Design the left wall of a benchtop cabinet with a compressor in its lower part. Positions are from the rear panel's outer face (forward), the bench (up) and the cabinet's centre plane (sideways).

- Base and rear panel back the wall at 193.7 mm sideways. Their M4 threads are at 417.3 forward, 21.5 up, and at 8.3 forward, 35, 255 and 474.5 up.
- The deck's skirt hangs outside the wall: inner face 195.3 sideways, lower edge 467 up. The wall is fitted after the deck, and the base stands 13 mm above the bench.
- A deck screw, M4, needs a thread at 417.3 forward, 474.5 up. It brings up to 150 N.
- Front panels lie at 426.6 forward, with edges 176.9 sideways. They need M4 threads 168 sideways, at 46, 222, 275 and 450 up.
- At least 100 cm² of air outlet between 29 and 253 up, closed to a 12 mm test finger.
- Touchable metal must be earthed.
- 2,000 a year.

The skirt leaves 1.6 mm for the wall. A 1.2 mm sheet of DC01 fills it with 0.4 mm to spare for powder coat and scatter of the bends. At 2,000 a year a turret punch and a brake make it with standard tools.

The sheet is 466.5 mm high and goes 12.5 mm up behind the skirt. That is less than the 13 mm under the base, so the panel can start at bench level and slide up.

Its front edge is folded into a 36 mm return. The front panels overlap this by 18 mm, with their screws in the middle of the overlap.

Threads are tapped in extruded collars. Sheet and collar give 2.4 mm, or 3.4 turns of M4, where the bare sheet would give 1.7. At the deck screw, 150 N / (4 × 2.4) is 16 MPa of bearing pressure. The coat is masked there to earth the panel.

The air outlet is 220 holes of 7 mm square, 108 cm² in all. Even their 9.9 mm diagonal stops the finger.

CAD program (CadQuery, mm):

```python
"""Left side. The origin is the middle of the wall's outer face, 213.3 mm forward of the rear panel's outer face
and 246.25 mm above the bench; x runs forward, y inward and z up."""

import cadquery as cq

T = 1.2
M4_CLEAR = 4.8
COLLAR_H = 1.2
COVER_GAP = 0.4  # room for the powder coat and the scatter of the bends
DECK_W = 393
CASE_X, CASE_Y, FOOT_H, CASE_TOP = 213.3, DECK_W / 2 - T - COVER_GAP, 13, 479.5
CASE_H = CASE_TOP - FOOT_H
RETURN = 36
VENT, VENT_PITCH, VENT_X, VENT_Z = 7, 10, -119, 132
SIDE_Z = FOOT_H + CASE_H / 2
SIDE_SCREWS = [(204, 21.5), (-205, 35), (-205, 255)]
DECK_SCREWS = [(x, 474.5) for x in (204, -205)]
FRONT_SCREWS = [(-168, z) for z in (275, 450)]
GRILLE_SCREWS = [(-168, z) for z in (46, 222)]


def holes(plane, spots, d=M4_CLEAR):
    return plane.pushPoints(spots).circle(d / 2).extrude(3, both=True)


def collars(body, plane, spots, t):
    """Extruded collars, tapped M4, in a sheet whose outer face is on the plane."""
    pegs = plane.pushPoints(spots).circle((4 + t) / 2).extrude(-t - COLLAR_H)
    return body.union(pegs).cut(holes(plane, spots, 4))


# The outer faces of the wall and its return, with the heights of the case
wall = cq.Workplane("XZ", origin=(0, 0, -SIDE_Z))
front = cq.Workplane("YZ", origin=(CASE_X, CASE_Y, -SIDE_Z))

# Folded sheet
body = (
    cq.Workplane("XY", origin=(0, 0, -CASE_H / 2))
    .moveTo(-CASE_X, 0)
    .lineTo(CASE_X - 2 * T, 0)
    .tangentArcPoint((CASE_X, 2 * T), relative=False)
    .lineTo(CASE_X, RETURN)
    .lineTo(CASE_X - T, RETURN)
    .lineTo(CASE_X - T, 2 * T)
    .tangentArcPoint((CASE_X - 2 * T, T), relative=False)
    .lineTo(-CASE_X, T)
    .close()
    .extrude(CASE_H)
)

body = body.cut(holes(wall, SIDE_SCREWS + DECK_SCREWS[1:]))
body = collars(body, wall, DECK_SCREWS[:1], T)
body = collars(body, front, FRONT_SCREWS + GRILLE_SCREWS, T)

# A grid of square-cornered openings in the wall
vents = (
    wall.center(VENT_X, VENT_Z)
    .rarray(VENT_PITCH, VENT_PITCH, 11, 20)
    .rect(VENT, VENT)
    .extrude(3, both=True)
)

result = body.cut(vents)
```
